This conductor joins the main breaker's middle pole to the middle bus bar, crossing another phase. Datum: panel centre line (x), breaker middle (y), terminals' top face (z).

- Seats at z = 0: M10 bolt at (112, 0); M12 bolt at (0, 136) on a 40 mm bar.
- The breaker's case reaches x = 127 and y = 101.5; go round it. The pole's terminal lies in a bay 52 mm wide that opens toward +x; a screw's head on it reaches x = 97.
- Other phases' straps, where they cross this one: one at z = 0 to 5, one from z = 61 up. Beside the breaker the lower one lies from x = 165 out, and at y = -82.5 to -44.5 all the way from its own terminal; the upper one climbs from its own terminal, at z = 0, at x = 134.5 to 139.5 and y = 44.5 to 82.5. The lower one's M12 bolt, at (76.2, 136), has its head's top at z = 15.5 and must stay reachable with a 26 mm socket.
- Bare phases need 25.4 mm of air.
- Combs grip at z = 33. Their 36.6 mm deep slots start at y = 119 (x = 43 and 114) and x = 167 (y = 34 and 100), where 16 mm wide bars close them.
- 400 A continuous; 73.5 kA fault peak.
- 2,000 a year.

Between the straps below and above there are 56 mm. Two air gaps of 25.4 mm leave 5.2 mm for this one, so it is 5 mm thick. In so thin a bar copper runs cooler than aluminium.

It is 38 mm wide. Notches 2 mm deep let the combs' closing bars lock it in place, and the 180 mm² left there carry 2.2 A/mm².

Both ends sit at z = 0, and each leg steps up 30.5 mm to pass over the lower strap. The blank is laser cut and the steps are bent on the brake.

Over the lower bolt the strap widens to 66 mm round a 28 mm eye. The socket passes, and 190 mm² of copper remain. That bolt's head still comes within about 15 mm, so the tinned strap has 0.3 mm of epoxy everywhere but on its bolted laps.

In a fault, straps at 30.5 mm pitch repel with 35 kN/m. Over the 71 mm between two combs, 35.4 × 71² / 8 / 158 gives 141 MPa; the longer corner spans need a fault test.

The model, in build123d:

```python
"""Main strap B."""

import math
from build123d import *

CLEAR_M10 = 11
CLEAR_M12 = 13.5
PLAY = 0.2  # width of the window that finds the inner corners' edges
BUS_PITCH = 76.2
BUS_W = 40
BUS_BOLT_Y = 527
MAIN_X = -26
MAIN_Y = 391
POLE_PITCH = 63.5
POLES = (-POLE_PITCH, 0, POLE_PITCH)
LOAD_BOLT_X = 138
STRAP_W, STRAP_T, STRAP_STEP, STRAP_RISER_X, STRAP_LANE_X = 38, 5, 30.5, 137, 184
STRAP_TAB, STRAP_DROP, STRAP_COAT, STRAP_EYE, STRAP_EYE_L = 14, 25, 0.3, 28, 44
COMB_W = 16
COMB_X, COMB_Y = {3: 114, 2: 43}, {3: 491, 2: 425}  # by the number of straps that they hold
COMB_NOTCH = 2


def turned(point, angle, about=(0, 0)):
    """A point (x, z), given from a pivot, after the pivot has turned about +y."""
    c, s = math.cos(math.radians(angle)), math.sin(math.radians(angle))
    return (about[0] + point[0] * c + point[1] * s, about[1] - point[0] * s + point[1] * c)


def less(a, b):
    return (a[0] - b[0], a[1] - b[1])


def heading(a, b):
    return math.degrees(math.atan2(b[1] - a[1], b[0] - a[0]))


def spaced(count, pitch):
    return [(k - (count - 1) / 2) * pitch for k in range(count)]


def slope(angle):
    return math.tan(math.radians(angle))


SIDES = (-1, 1)
UP = (Align.CENTER, Align.CENTER, Align.MIN)
CUT = Mode.SUBTRACT
PHASES = spaced(3, BUS_PITCH)


def discs(plane, d, places):
    with BuildSketch(plane) as sketch:
        with Locations(*places):
            Circle(d / 2)
    return sketch.sketch


def patch(z, xs, width, ys=(0,), radius=0):
    """Level rectangles from xs[0] to xs[1], one about each y."""
    with BuildSketch(Plane.XY.offset(z)) as sketch:
        with Locations(*[(sum(xs) / 2, y) for y in ys]):
            if radius:
                RectangleRounded(abs(xs[1] - xs[0]), width, radius)
            else:
                Rectangle(abs(xs[1] - xs[0]), width)
    return sketch.sketch


def about(x, length):
    return (x - length / 2, x + length / 2)


def strip(plane, start, way, moves, t):
    """The section of a bent strip. Its middle line leaves start at the angle way; a move is a length, or (angle to the left, inside radius)."""
    with BuildSketch(plane) as sketch:
        with BuildLine():
            tips = []
            for side in SIDES:
                angle = way
                first = at = turned((0, side * t / 2), -angle, start)
                for move in moves:
                    if isinstance(move, tuple):
                        centre = turned((0, math.copysign(move[1] + t / 2, move[0]) - side * t / 2), -angle, at)
                        half, to = (turned(less(at, centre), -move[0] * share, centre) for share in (0.5, 1))
                        ThreePointArc(at, half, to)
                        angle += move[0]
                    else:
                        to = turned((move, 0), -angle, at)
                        Line(at, to)
                    at = to
                tips.append((first, at))
            for pair in zip(*tips):
                Line(*pair)
        make_face()
    return sketch.sketch


def folds(points, t, radius):
    """The flats and bends of a strip whose middle line has these corners."""
    ways = [heading(a, b) for a, b in zip(points, points[1:])]
    bends = [0, *((b - a + 180) % 360 - 180 for a, b in zip(ways, ways[1:])), 0]
    setbacks = [(radius + t / 2) * slope(abs(bend) / 2) for bend in bends]
    moves = []
    for k in range(len(ways)):
        moves += [math.dist(points[k], points[k + 1]) - setbacks[k] - setbacks[k + 1], (bends[k + 1], radius)]
    return moves[:-1]


def folded(plane, points, t, radius=None):
    """A sheet section along the corners of its middle line, bent at one thickness unless a radius is given."""
    return strip(plane, points[0], heading(*points[:2]), folds(points, t, radius or t), t)


phase = 1

pole_y, bus_x, bus_y = POLES[2 - phase], PHASES[phase], BUS_BOLT_Y - MAIN_Y
bolt_x, rise, low = MAIN_X + LOAD_BOLT_X, (2 - phase) * STRAP_STEP, STRAP_T / 2
legs = ((pole_y, bolt_x - STRAP_TAB, STRAP_RISER_X), (bus_y, bus_x - BUS_W / 2, bus_x + STRAP_DROP))
with BuildPart() as strap:
    extrude(patch(rise, about(STRAP_LANE_X, STRAP_W), bus_y - pole_y + STRAP_W, [(pole_y + bus_y) / 2], radius=2 * STRAP_T), STRAP_T)
    for y, toe, riser in legs:
        step = [(riser, low), (riser, low + rise)] if rise else []
        extrude(folded(Plane.XZ.offset(-y), [(toe, low), *step, (STRAP_LANE_X, low + rise)], STRAP_T), STRAP_W / 2, both=True)
    inner = STRAP_LANE_X - STRAP_W / 2
    fillet(strap.edges().filter_by(Axis.Z).filter_by_position(Axis.X, *about(inner, PLAY)), STRAP_T)
    for x in PHASES[phase + 1:]:
        extrude(patch(rise, about(x, STRAP_EYE_L), STRAP_W + STRAP_EYE, [bus_y], 2 * STRAP_T), STRAP_T)
        extrude(discs(Plane.XY.offset(rise), STRAP_EYE, [(x, bus_y)]), STRAP_T, mode=CUT)
    for straps in COMB_X:
        with Locations(Pos(inner, COMB_Y[straps] - MAIN_Y), Pos(COMB_X[straps], bus_y - STRAP_W / 2) * Rot(0, 0, 90)):
            Box(2 * COMB_NOTCH, COMB_W + 2 * STRAP_COAT, STRAP_T + rise, align=UP, mode=CUT)
    extrude(discs(Plane.XY, CLEAR_M10, [(bolt_x, pole_y)]), STRAP_T, mode=CUT)
    extrude(discs(Plane.XY, CLEAR_M12, [(bus_x, bus_y)]), STRAP_T, mode=CUT)

result = strap.part
```
